A gearbox drives a parallel shaft, 116 mm away and at equal speed, through a round-tooth belt of 8 mm pitch, 30 mm wide and 440 mm long; this part sits on the gearbox's shaft. From the shaft's shoulder, the seat is 22 mm across and 32 mm long, with a 6 × 28 mm key in its middle that stands 2.5 mm proud, and an M6 thread in its end. A washer 30 mm wide and 4 mm thick goes under that screw. The belt's middle runs 20.5 mm from the shoulder. Rings with a 36.3 mm bore and three M3 holes on a 46 mm circle keep the belt on at both sides. Torque peaks at 17.7 N m, reversing. 400 a year.

Equal speeds and the belt's length fix the teeth: (440 − 2 × 116) / 8 = 26, a pitch diameter of 66.2 mm. The peak pull is 17.7 / 0.0331 = 535 N.

Toothed bar in 6061-T6 brings the teeth ready made, so only turning, drilling and broaching remain, and the light rim suits a drive that reverses.

The teeth are 32 mm wide for the 30 mm belt. A 36 mm hub stands out at both sides and centres the guard rings. M3 threads, 8 mm deep, hold them.

The pulley is 38 mm long overall, with a recess 31 × 5 mm at its free end. Its floor lies 33 mm from the shoulder, 1 mm past the shaft's end, so the washer clamps the pulley and not the shaft. The keyway lies under a tooth gap, with 15 mm of metal between. Over the key's 22 mm straight length, the peak torque presses with about 29 MPa.

CAD program (CadQuery, mm):

```python
"""Drive pulley. Its free end lies on z = 0, the shaft's shoulder at z = 38."""

import math
import cadquery as cq

EDGE = 0.5  # broken edges and lead-ins
SLIP = 0.04  # tolerance for finding the tooth corners to round
PITCH = {2.5: 0.45, 3: 0.5, 4: 0.7, 5: 0.8, 6: 1, 8: 1.25, 10: 1.5}
TAP_DRILL = {2.5: 2.05, 3: 2.5, 4: 3.3, 5: 4.2, 6: 5, 8: 6.8}
DRILL_POINT = math.tan(math.radians(20)) / 2  # height of a 140 degree point for each mm of diameter
BELT_PITCH = 8
PULLEY_TEETH = 26
BELT_LAND = 0.69
PULLEY_PCD = PULLEY_TEETH * BELT_PITCH / math.pi
PULLEY_D = PULLEY_PCD - 2 * BELT_LAND
PULLEY_GROOVE_W, PULLEY_GROOVE_DEPTH, PULLEY_TIP_R = 5.3, 3.6, 0.7
PULLEY_L, PULLEY_FACE, PULLEY_HUB_D, PULLEY_HUB_LOW = 38, 32, 36, 1.5
PULLEY_RECESS_D, PULLEY_RECESS = 31, 5  # for the end washer
DRIVE_PULLEY_TURN = 180 / PULLEY_TEETH  # its teeth stand half a pitch on, since a span is 14.5 pitches long
RIM_SCREW = 3
RIM_PCD = 46
RIM_TAP = 8
RIM_ANGLES = (60, 180, 300)
OUTPUT_D, OUTPUT_KEY = 22, (6, 28, 3.5, 2.8)


def revolved(*points):
    """A round body from the diameters and heights of its half section."""
    return (
        cq.Workplane("XZ")
        .polyline([(d / 2, z) for d, z in points])
        .close()
        .revolve(360, (0, 0), (0, 1))
    )


def tap_floor(size, depth):
    """How deep a blind thread is drilled."""
    return depth + 3 * PITCH[size]


def tapped_hole(size, depth):
    core, floor = TAP_DRILL[size], tap_floor(size, depth)
    return revolved(
        (0, 0), (size, 0), (size, -depth), (core, -depth), (core, -floor), (0, -floor - DRILL_POINT * core)
    )


def on_circle(pcd, angles):
    return [(pcd / 2 * math.cos(math.radians(a)), pcd / 2 * math.sin(math.radians(a))) for a in angles]


def at_points(tool, points, z):
    return (
        cq.Workplane("XY", origin=(0, 0, z))
        .pushPoints(points)
        .eachpoint(lambda loc: tool.val().moved(loc), True)
    )


RIM_SCREWS = on_circle(RIM_PCD, RIM_ANGLES)

bore = OUTPUT_D
key = OUTPUT_KEY
turn = DRIVE_PULLEY_TURN

teeth_top = PULLEY_HUB_LOW + PULLEY_FACE

teeth = (
    cq.Workplane("XY", origin=(0, 0, PULLEY_HUB_LOW))
    .circle(PULLEY_D / 2)
    .extrude(PULLEY_FACE)
    .polarArray(PULLEY_D / 2, 180 / PULLEY_TEETH + turn, 360, PULLEY_TEETH)
    .slot2D(2 * PULLEY_GROOVE_DEPTH, PULLEY_GROOVE_W)
    .cutBlind(PULLEY_FACE)
    .edges("|Z")
    .filter(lambda e: math.hypot(e.Center().x, e.Center().y) > PULLEY_D / 2 - SLIP)
    .fillet(PULLEY_TIP_R)
)

hub = cq.Workplane("XY").circle(PULLEY_HUB_D / 2).extrude(PULLEY_L).edges("%CIRCLE").chamfer(EDGE)

bore_and_recess = revolved(
    (0, 0),
    (PULLEY_RECESS_D + 2 * EDGE, 0),
    (PULLEY_RECESS_D, EDGE),
    (PULLEY_RECESS_D, PULLEY_RECESS),
    (bore, PULLEY_RECESS),
    (bore, PULLEY_L - EDGE),
    (bore + 2 * EDGE, PULLEY_L),
    (0, PULLEY_L),
)

# DIN 6885 keyway
keyway = cq.Workplane("XY").box(bore / 2 + key[3], key[0], PULLEY_L, centered=(False, True, False))

rim_hole = tapped_hole(RIM_SCREW, RIM_TAP)

wheel = (
    teeth.union(hub)
    .cut(bore_and_recess)
    .cut(keyway)
    .cut(at_points(rim_hole.rotate((0, 0, 0), (1, 0, 0), 180), RIM_SCREWS, PULLEY_HUB_LOW))
    .cut(at_points(rim_hole, RIM_SCREWS, teeth_top))
)

result = wheel
```
